- Holds a 3 g lithium pouch cell up against the underside of a circuit board in a small indoor quadcopter, and keeps the foil pouch off the copper.
- Pouch: 17 x 15 mm, with edges rounded at 1.2 mm, so its flat face is 14.6 x 12.6 mm.
- Board: flat above the pouch. The holes for the cell's leads begin 9.85 mm from the pouch's centre along its length.
- Height available between cell and board: 0.2 mm at most.
- Fitted by hand, with no glue that has to cure.
- Quantity: 200,000 a year.

Double-sided PET tape does both jobs in one layer: the film insulates and its adhesive carries the cell. It is 0.1 mm thick, half the height available, and a steel-rule die cuts it from the roll.

The size comes from the pouch. At 16 x 14 mm the film reaches 0.7 mm past the flat face on every side, so the foil can't touch copper where the two lie closest. It also stops 0.5 mm inside the pouch's outline, which leaves no sticky border showing. Its end lies 8 mm from the centre, 1.85 mm short of the lead holes, so soldering there stays clear of the adhesive.

The corners have a 1 mm radius, since square ones peel first. The cell's weight is only 0.03 N, spread over 184 mm² of contact.

The part in CadQuery (millimetres):

```python
"""Insulating film."""

import cadquery as cq

FILM_L, FILM_W, FILM_T = 16, 14, 0.1
CUT_CORNER = 1

film = (
    cq.Workplane("XY")
    .rect(FILM_L, FILM_W)
    .extrude(FILM_T)
    .edges("|Z")
    .fillet(CUT_CORNER)
)

result = film
```
